The next limb of a humanoid robot bolts to this part. It passes 150 N m at peak and a 40 kg payload into the joint's gear carrier, and it also clamps the output bearing's inner ring.

Zero is the carrier's front face. The carrier has six M3 threads on a 62 mm circle at 15° + 60° steps, and three 4 mm dowels on a 60 circle at 60°, 180° and 300°, standing 4 mm proud. The bearing's bore is 70 and its end lies at +2.3, with a 0.23 shim (70.1 to 75) on it. A rubber seal lip for a 76 shaft runs between +2.5 and +5.5. The fixed flange around it ends at +5.5.

The limb has six M4 clearance holes on a 58 circle, at 45° + 60° steps, and must sit at least 4 mm in front of that flange. Leave a 42 opening for a centre disc whose face is at +6.5. Build 1,000 a year.

Torque decides the joint to the carrier. Six M3 screws at 3.8 kN each hold only 6 × 3,800 × 0.15 × 0.031 = 106 N m by friction, short of 150. The three dowels can take all of it: 150 / (3 × 0.030) = 1.67 kN each, or about 110 MPa in their holes. 7075-T6 bears that. The dowel holes are reamed to 4.06, so that any ring goes on any carrier. Ring and carrier each have a position tolerance of 0.02 on their holes, which together need 0.04 of play; an m6 dowel at its upper limit, 4.012, leaves 0.048, where a hole of 4.03 would leave only 0.018. The holes are plugged while the ring is hard anodised, since a layer 0.03 thick would make them 0.03 smaller; pieces at the limits of their tolerance still have to be tried. Past 106 N m the ring can turn by the dowels' play, about 0.1°, before they stop it.

A 69.97 spigot centres the ring in the bearing's bore. Its flange starts at +2.5 and nips the shim by 0.03. The flange is 76 across, and hard anodising gives the seal lip a surface that wears slowly.

Six lugs, 3.5 high, lift the limb to +10, which is 4.5 clear of the fixed flange. They also lengthen the M4 threads to 10 mm. The ring is turned with a raised band, from which the lugs are milled. The M3 heads sink 3.1 into the face between them.

The part in build123d (millimetres):

```python
"""Output ring. The carrier's front face, zero in the brief, is z = 59.5 here; z points toward the limb."""

import math
from build123d import *

SLIP = 0.03  # a pilot's play, taken off the shaft
DOWEL_PLAY = 0.06  # a dowel's play in the piece that goes on over it; the dowel is bought at size, so the hole has it, and is plugged during hard anodising to keep it
EDGE = 0.2  # a broken edge
LEAD = 0.4  # a lead-in
CLEAR = {2: 2.2, 2.5: 2.7, 3: 3.4, 4: 4.3}  # clearance holes by thread
HEAD_BORE, HEAD_DEPTH = 6, 3.1  # the seat of an M3 cap screw
OUTPUT_D, Z_OUTPUT = 76, 66
LUGS, LUG_ANGLE, LUG_SPAN, LUG_H, LUG_IN_D, LUG_OUT_D, LUG_R, LUG_EDGE = 6, 45, 18, 3.5, 51, 65, 0.8, 0.3
LUG_CIRCLE = 58  # M4 for the next link
OUTPUT_CIRCLE, OUTPUT_ANGLE = 62, 15
DISC_D = 42
CROSS_BEARING = (70, 86, 8)  # RA7008: bore, outside, width
Z_CROSS = 53.8
CROSS_SHIM_T = 0.2
Z_CLAMP = Z_CROSS + CROSS_BEARING[2] + CROSS_SHIM_T
Z_CARRIER_TOP = 59.5
DRIVE_DOWEL = 4
DRIVE_DOWEL_CIRCLE = 60
DRIVE_DOWEL_DEPTH = 4.5
POST_ANGLE = 60
PLANETS = 3
UP = (Align.CENTER, Align.CENTER, Align.MIN)


def polar(radius, angle):
    return radius * math.cos(math.radians(angle)), radius * math.sin(math.radians(angle))


def spaced(count, first=0):
    return [first + k * 360 / count for k in range(count)]


def on_circle(diameter, angles, z=0):
    """Places on a circle, each with its x pointing outward."""
    return [Location((*polar(diameter / 2, a), z), a) for a in angles]


def half_section(*corners):
    """The section of a turned piece through corners (diameter, z) or (diameter, z, chamfer)."""
    with BuildSketch() as section:
        Polygon(*[(d / 2, z) for d, z, *_ in corners], align=None)
        for d, z, size in (c for c in corners if len(c) == 3):
            chamfer(section.vertices().sort_by_distance((d / 2, z, 0))[0], size)
    return section.sketch


def upright(section):
    return Plane.XZ * section


def sector(bore, outside, start, end):
    with BuildSketch() as face:
        with BuildLine():
            inner = CenterArc((0, 0), bore / 2, start, end - start)
            outer = CenterArc((0, 0), outside / 2, start, end - start)
            Line(inner @ 0, outer @ 0)
            Line(inner @ 1, outer @ 1)
        make_face()
    return face.sketch


def lug():
    with BuildSketch() as face:
        add(sector(LUG_IN_D, LUG_OUT_D, -LUG_SPAN / 2, LUG_SPAN / 2))
        fillet(face.vertices(), LUG_R)
    return face.sketch


def output_ring_section(band=0):
    """band: the height of the ring that the lugs are milled from."""
    spigot = CROSS_BEARING[0] - SLIP
    lugs = [(LUG_OUT_D + 1, Z_OUTPUT), (LUG_OUT_D + 1, Z_OUTPUT + band), (LUG_IN_D - 1, Z_OUTPUT + band), (LUG_IN_D - 1, Z_OUTPUT)] if band else []
    return half_section((DISC_D, Z_CARRIER_TOP, EDGE), (spigot, Z_CARRIER_TOP, LEAD), (spigot, Z_CLAMP), (OUTPUT_D, Z_CLAMP, EDGE), (OUTPUT_D, Z_OUTPUT, LEAD), *lugs, (DISC_D, Z_OUTPUT, EDGE))


with BuildPart() as ring:
    revolve(upright(output_ring_section()), Axis.Z)
    with BuildSketch(Plane.XY.offset(Z_OUTPUT)):
        with PolarLocations(0, LUGS, LUG_ANGLE):
            add(lug())
    extrude(amount=LUG_H)
    chamfer(ring.edges().group_by(Axis.Z)[-1], LUG_EDGE)
    with Locations(*on_circle(LUG_CIRCLE, spaced(LUGS, LUG_ANGLE), Z_OUTPUT + LUG_H)):
        Hole(4 / 2)
    with Locations(*on_circle(OUTPUT_CIRCLE, spaced(LUGS, OUTPUT_ANGLE), Z_OUTPUT)):
        CounterBoreHole(CLEAR[3] / 2, HEAD_BORE / 2, HEAD_DEPTH)
    with Locations(*on_circle(DRIVE_DOWEL_CIRCLE, spaced(PLANETS, POST_ANGLE), Z_CARRIER_TOP)):
        Cylinder((DRIVE_DOWEL + DOWEL_PLAY) / 2, DRIVE_DOWEL_DEPTH, align=UP, mode=Mode.SUBTRACT)

result = ring.part
```
